Hollow motor shaft of a robot joint. Positions are in mm from the housing's output end.

- Wave generator at 7.5 to 23: bore Ø38.01 with two flats 35 apart. It pushes both ways along the shaft. Its flats are bedded in a demountable retaining compound.
- Ball bearings 40 × 52 × 7 at 52 to 59 and 98.5 to 105.5.
- Magnet ring at 67.5 to 92.5, bore Ø43.06, bonded.
- Brake disc hub at 106 to 132.5: bore Ø38.04, flats 35 apart.
- Encoder ring at 132.5 to 136.5, bore Ø32.01.
- Seal lips run on Ø32 at about 1, and on Ø40 at about 49.
- A Ø26 tube passes through and turns separately.
- Peak torque 7 N m, 3030 rev/min, in grease at the front.
- Two per arm, 1600 a year.

Everything has to slide on from one end or the other, so the shaft is thickest in the middle. A Ø45 collar stops the front bearing on one side and the magnets on the other. The magnets' seat is Ø43, and toward both ends the seats step down to Ø40, Ø38 and Ø32.

Seal lips would wear a groove into soft steel. I turn the shaft from heavy 42CrMo4 tube, mill its flats, harden it and grind the seats.

The Ø28 bore clears the inner tube by 1 mm and leaves 2 mm of wall at the thin ends, which carry only the encoder ring and a seal lip.

The round Ø38 seats centre both hubs. The flats are 34.92 apart, 0.08 under the hubs', so they drive without pushing anything off centre. Under the wave generator the retaining compound fills this play, so that the flats don't knock as the motor reverses. A shoulder at 23 takes the wave generator's thrust one way. A circlip in a Ø36 groove takes it the other way.

CAD program (CadQuery, mm):

```python
"""Large rotor shaft."""

import cadquery as cq

TIGHT = 0.01  # on the diameter of a bearing seat, k5 or N6; shoulders hold each ring in place
FLAT_PLAY = 0.08  # off the rotor shaft's flats, which only drive: the round seat between them centres each hub
GEAR_FACE = 5  # where the circular spline meets the output flange
CLIP_FACE = GEAR_FACE + 2.5  # where the circlip meets the wave generator
SEAL_WIDTH, SEAL_LIP = 4, 1.5
BEARING_WIDTH = 7
SHIM = 1  # behind the rear bearing, which takes the wave generator's thrust
PLATE = 6
PLATE_FLOOR = 1.5

spline_width, flex_flange, roller_width = 14, 4, 22
shaft_bore = 28
nose_d = 32
drive_d = 38  # under the wave generator and the brake
flats = 35  # across those in the two hubs
clip_d, clip_width = 36, 1.75  # groove diameter, thickness
journal_d = 40
stack, winding = 25, 7
brake_height = 24

# Heights along the shaft
spline_end = GEAR_FACE + spline_width
roller_end = spline_end + 1 + roller_width
gear_seat = roller_end + flex_flange
cam_end = spline_end + 4
front_bearing = gear_seat + SEAL_LIP + SEAL_WIDTH + 0.5
web_top = front_bearing + BEARING_WIDTH
stator_seat = web_top + 1.5 + winding
plate_seat = stator_seat + stack + winding + 2.5
plate_top = plate_seat + PLATE
rear_bearing = plate_top - PLATE_FLOOR - SHIM - BEARING_WIDTH
hub_start = plate_top - 2
hub_end = plate_top + brake_height + 0.5
shaft_end = hub_end + 4

shaft_flats = flats - FLAT_PLAY
rotor_seat_d = journal_d + 3

# Radii of the section
bore, nose, drive, journal, seat = (d / 2 for d in (shaft_bore, nose_d, drive_d, journal_d + TIGHT, rotor_seat_d))
clip = clip_d / 2
collar = seat + 1
groove = CLIP_FACE - clip_width - 0.1

shaft_section = [
    (bore, -1.5),
    (nose - 0.4, -1.5), (nose, -1.5 + 0.4),
    (nose, 2.5),
    (drive - 0.3, 2.5), (drive, 2.5 + 0.3),
    (drive, groove), (clip, groove), (clip, CLIP_FACE), (drive, CLIP_FACE),
    (drive, cam_end),
    (journal - 0.3, cam_end), (journal, cam_end + 0.3),
    (journal, web_top),
    (collar - 0.3, web_top), (collar, web_top + 0.3),
    (collar, stator_seat), (seat, stator_seat),
    (seat, rear_bearing - 0.3), (seat - 0.3, rear_bearing),
    (journal, rear_bearing),
    (journal, hub_start - 0.3), (journal - 0.3, hub_start),
    (drive, hub_start),
    (drive, hub_end - 0.3), (drive - 0.3, hub_end),
    (nose, hub_end),
    (nose, shaft_end - 0.4), (nose - 0.4, shaft_end),
    (bore, shaft_end),
]

shaft = cq.Workplane("XZ").polyline(shaft_section).close().revolve(360, (0, 0, 0), (0, 1, 0))

# Where the shaft has two flats: under the wave generator and under the brake's hub.
flat_spans = (2.5, cam_end), (hub_start, hub_end)
for z0, z1 in flat_spans:
    shaft = shaft.cut(
        cq.Workplane("XY", origin=(0, 0, z0))
        .pushPoints([(shaft_flats / 2 + 2, 0), (-shaft_flats / 2 - 2, 0)])
        .rect(4, drive_d)
        .extrude(z1 - z0)
    )

result = shaft
```
